- Closes the hole in a drone's nose cover through which an infrared range sensor looks out, and carries that sensor.
- Datum: centre of the hole on the cover's outer face. The wall there is flat, 1.6 thick, and slopes 32 degrees from level.
- The hole is 26 x 15 seen from above, corners 5, with vertical sides.
- The sensor is 18 x 9 x 3, weighs 1.5 g and must look square to the slope. It's fitted from inside, after this part.
- It should hide the sensor from view, keep dust and grass out, and not stand proud of the cover.
- Outdoors, in sun. 3,000 a year.

The pane has to look dark and still pass infrared, so I mould it in a tinted PC grade that does both, in a polished tool.

It fits the hole with 0.1 mm a side. Its sides are vertical like the hole's, so it goes straight in from above although the wall slopes. A rim 30 x 19 in plan and 1.2 mm thick laps 2 mm over the inside of the cover all round. That is the bonding face, and it means the pane can't be pushed out through the hole.

The outer face lies 0.4 mm below the cover's skin, so it doesn't stand proud even if the cover's wall comes out a little thin. The back is one flat face parallel to the slope, which aims the sensor when it is stuck on. The mould parts along the slope of the rim.

CAD program (FreeCAD, mm):

```python
"""Chin window. A dark pane that passes infrared, with a rim bonded to the inside of the chin, which is the drone's nose cover.

Drawn in the drone's coordinates: the centre of the hole on the cover's outer face lies at (0, -233, 201.2).
z points up and the nose to -y; the outer face looks down and forward, and the hole's 26 runs along x."""

import FreeCAD as App
import Part
from FreeCAD import Vector

X = Vector(1, 0, 0)
WALL = 1.6
KEEL = [(-275, 227), (-192, 176)]
CREASE_X = 28
CHIN_WINDOW_Y, CHIN_WINDOW = -233, (26, 15)


def pad(w, h, depth, r, at):
    """A block with round corners, centred on at in x and y."""
    block = Part.makeBox(w, h, depth, at - Vector(w / 2, h / 2, 0))
    corners = [e for e in block.Edges if e.BoundBox.ZLength > depth / 2]
    return block.makeFillet(r, corners)


def keel(outer, inner):
    """The layer of the chin's flat middle between two depths below its outer face."""
    a, b = (Vector(-CREASE_X, y, z) for y, z in KEEL)
    inward = X.cross(b - a).normalize()
    points = [a + inward * outer, b + inward * outer, b + inward * inner, a + inward * inner]
    profile = Part.Face(Part.makePolygon(points + points[:1]))
    return profile.extrude(X * (2 * CREASE_X))


def chin_opening(play=0.0):
    return pad(CHIN_WINDOW[0] - play, CHIN_WINDOW[1] - play, 25, 5, Vector(0, CHIN_WINDOW_Y, 190))


rim = chin_opening(-4).common(keel(WALL, WALL + 1.2))
pane = chin_opening(0.2).common(keel(0.4, WALL + 0.6))

result = pane.fuse(rim).removeSplitter()
Part.show(result)
```
